An exhibition robot's head and neck stand on a crossbar above a steel base. This upright joins the two and carries the electronics. Datum: centre of its foot, z up, front toward -y.

- Height 318 mm, from base to crossbar.
- Angle brackets bear on its sides at x = ±20. M5 bolts pass through at y = ±9, z = 24 and z = 294.
- Front face at y = -20: M4 screws at x = 0, z = 163 and 217 for a converter, 250 and 302 for a circuit-board tray.
- Rear face at y = 20: M4 screws at x = 0, z = 140 and 268 for a second tray.
- All screws go in from outside.
- Worst load: 50 N sideways, 640 mm above the foot.
- Dry indoor use; 60 a year.

The faces to be joined lie 40 mm apart both ways, so a standard 40 × 40 square tube already has every mounting face. I saw it to 318 mm and drill it in a jig. No face needs milling.

The wall is 4 mm, because nobody can hold a nut inside. It gives an M4 thread nearly six turns. The M5 holes are 5.5 mm and go through both side walls, so one long bolt clamps a bracket on each side.

The push gives 50 N × 0.616 m = 31 N m at the lower bolts. With their holes taken out, the section modulus there is about 4,900 mm³, which makes 6 MPa. Strength doesn't set the wall; the threads do. 6063-T6 is a usual alloy for such tube and is ample here.

The part in CadQuery (millimetres):

```python
"""Spine."""

import cadquery as cq

FOOT_H = 4
PLATE_T = 6
PLATE_TOP = FOOT_H + PLATE_T
SPINE = 40
SPINE_WALL = 4
ANGLE_BOLT = (9, 24)
CROSS_Z = 328
TRAY_Z = 214
TRAY_BOLTS = (-64, 64)
LOGIC_PITCH = 54
LOGIC_Z = 200
POWER_TRAY_SCREWS = (-26, 26)
POWER_BOARD_Z = 286
SIDES = (1, -1)  # signs for holes in pairs: back and front, or upper and lower


def spine_holes():
    """Bolt holes through both walls, threads for the board tray behind, and for converter and power tray in front."""
    length = CROSS_Z - PLATE_TOP
    bolts = [(way * ANGLE_BOLT[0], z) for way in SIDES for z in (ANGLE_BOLT[1], length - ANGLE_BOLT[1])]
    across = cq.Workplane("YZ").pushPoints(bolts).circle(5.5 / 2).extrude(SPINE / 2 + 3, both=True)
    levels = [*(LOGIC_Z + way * LOGIC_PITCH / 2 for way in SIDES), *(POWER_BOARD_Z + z for z in POWER_TRAY_SCREWS)]
    front = (
        cq.Workplane("XZ", origin=(0, -SPINE / 2, 0))
        .pushPoints([(0, z - PLATE_TOP) for z in levels])
        .circle(4 / 2)
        .extrude(-SPINE_WALL)
    )
    back = (
        cq.Workplane("XZ", origin=(0, SPINE / 2, 0))
        .pushPoints([(0, TRAY_Z + z - PLATE_TOP) for z in TRAY_BOLTS])
        .circle(4 / 2)
        .extrude(SPINE_WALL)
    )
    return across, front, back


spine = (
    cq.Workplane("XY")
    .rect(SPINE, SPINE)
    .rect(SPINE - 2 * SPINE_WALL, SPINE - 2 * SPINE_WALL)
    .extrude(CROSS_Z - PLATE_TOP)
)
for holes in spine_holes():
    spine = spine.cut(holes)

result = spine
```
